- Short shaft in a robot's wrist that joins two bevel gears, one on each side of a single bearing.
- Datum: middle of the bearing.
- Bearing: double-row angular contact, 12 bore, 15.9 wide, in a nominal 16 mm between the gears. It carries the shaft alone.
- Gears: 12 bore, 18 mm long, each with a 4 mm keyway, from 8 to 26 on either side.
- The tooth forces push both gears toward the bearing. Neither gear may drift outward by more than about 0.1 mm.
- Torque 4.6 N m rated, 14 N m peak, reversing; about 2,000 rpm.
- One gear has to be fitted after the shaft is in the wrist.
- In grease. 300 a year.

Gears and bearing form a stack 51.9 mm long, and the shaft only has to drive it and hold it together. It is a straight 12 mm pin, 58 long, turned from both ends in C45.

With no shoulder, either gear can go on last from its own side. A circlip groove at 25.9 on each side, 11.5 across, takes a ring that keeps the gears from drifting outward. Each groove is 1.1 wide for a ring of 1, so the rings go in. But the shaft itself can slide, so all the slack can gather at one gear. With grooves that start at 26, where the gears nominally end, 54.2 between the outer walls, less 51.9 of stack and 2 of rings, would be 0.3 mm, three times the 0.1 allowed. So both grooves lie 0.1 nearer the middle and run from 25.9 to 27: 54 less 53.9 leaves 0.1 in all. The diameter is 0.01 under 12, so the shaft slides through the bearing's inner ring.

Each gear gets a key seat 14 long and 2.5 deep, centred 17 from the middle, well inside the gear's bore. At the key seat the core is about 9.5 mm; 14 N m gives 83 MPa in shear, which C45 bears without heat treatment.

The part in build123d (millimetres):

```python
"""Cross shaft, along Z. The origin is the apex of one gear's cone; the middle of the bearing is at z = -40."""

from collections import namedtuple
from build123d import *

LEAD_IN = 0.5
EASE = 0.01
KEYS = {12: (4, 4, 2.5), 14: (5, 5, 3), 19: (6, 6, 3.5), 24: (8, 7, 4), 30: (8, 7, 4), 35: (10, 8, 5)}  # DIN 6885: width, height, depth in the shaft
SHAFT_RINGS = {12: (11.5, 1, 15.5), 14: (13.4, 1, 18), 30: (28.6, 1.5, 36)}  # DIN 471: groove, thickness, outside
Bearing = namedtuple("Bearing", "bore outside width")
B3201 = Bearing(12, 32, 16)  # nominal: it is 15.9 wide
MITRE_FRONT, MITRE_BACK = 14, 32  # a small mitre gear's faces, from the cone's apex
DOWN_SHAFT = -2 * MITRE_BACK - B3201.width


def outline(points, plane=Plane.XY):
    """A closed outline; a third number rounds that corner."""
    with BuildSketch(plane) as sketch:
        Polygon(*[p[:2] for p in points], align=None)
        for x, y, r in (p for p in points if len(p) > 2):
            fillet(sketch.vertices().sort_by_distance((x, y, 0))[0], r)
    return sketch.sketch


def broken(points, size=LEAD_IN):
    """A turned profile (r, z), listed anticlockwise, with a chamfer on each square outside corner."""
    out = []
    for a, p, b in zip(points[-1:] + points, points, points[1:] + points[:1]):
        u, v = Vector(a[:2]) - Vector(p[:2]), Vector(b[:2]) - Vector(p[:2])
        square = p[0] > 0 and len(p) == 2 and abs(u.dot(v)) < 1e-9 and v.cross(u).Z > 0 and min(u.length, v.length) > 1.5 * size
        out += [(p[0] + w.X * size, p[1] + w.Y * size) for w in (u.normalized(), v.normalized())] if square else [p]
    return out


def turned(points, plane=Plane.XY, mode=Mode.ADD):
    """Revolves a profile (r, z) about the plane's normal."""
    return revolve(outline(points, Plane(plane.origin, plane.x_dir, -plane.y_dir)), Axis(plane.origin, plane.z_dir), mode=mode)


def tube(bore, outside, start, end):
    return [(bore / 2, start), (outside / 2, start), (outside / 2, end), (bore / 2, end)]


def key_shape(d, middle, length, mode):
    """A round-ended key, or its seat, on the +X side of a shaft."""
    width, height, depth = KEYS[d]
    with BuildSketch(Plane((d / 2 - depth, 0, middle), (0, 0, 1), (1, 0, 0))) as sketch:
        SlotOverall(length, width)
    extrude(sketch.sketch, height, mode=mode)


Shaft = namedtuple("Shaft", "steps grooves keys inside", defaults=[None])
Groove = namedtuple("Groove", "name d start end root")
RING_PLAY = 0.1
SHAFT_NOSE = MITRE_FRONT - 3
MITRE_MIDDLE = (MITRE_FRONT + MITRE_BACK) / 2
# Each groove starts RING_PLAY inside its gear's nominal face, so that gears, bearing and rings have 0.1 of slack in all.
CROSS_SHAFT = Shaft([(12 - EASE, DOWN_SHAFT + SHAFT_NOSE, -SHAFT_NOSE)], [(12, DOWN_SHAFT + MITRE_FRONT - 1), (12, -MITRE_FRONT - RING_PLAY)], [(12, DOWN_SHAFT + MITRE_MIDDLE, 14), (12, -MITRE_MIDDLE, 14)])


def shaft_profile(shaft):
    outside = [(d / 2, z) for d, *ends in shaft.steps for z in ends]
    return broken(outside + (shaft.inside or [(0, outside[-1][1]), (0, outside[0][1])]))


def circlip_grooves(shaft):
    return [Groove("circlip", d, at, at + SHAFT_RINGS[d][1] + RING_PLAY, SHAFT_RINGS[d][0]) for d, at in shaft.grooves]


def cut_grooves(*grooves):
    for groove in grooves:
        turned(tube(groove.root, groove.d + 1, groove.start, groove.end), mode=Mode.SUBTRACT)


shaft = CROSS_SHAFT

with BuildPart() as part:
    turned(shaft_profile(shaft))
    cut_grooves(*circlip_grooves(shaft))
    for key in shaft.keys:
        key_shape(*key, Mode.SUBTRACT)

result = part.part
```
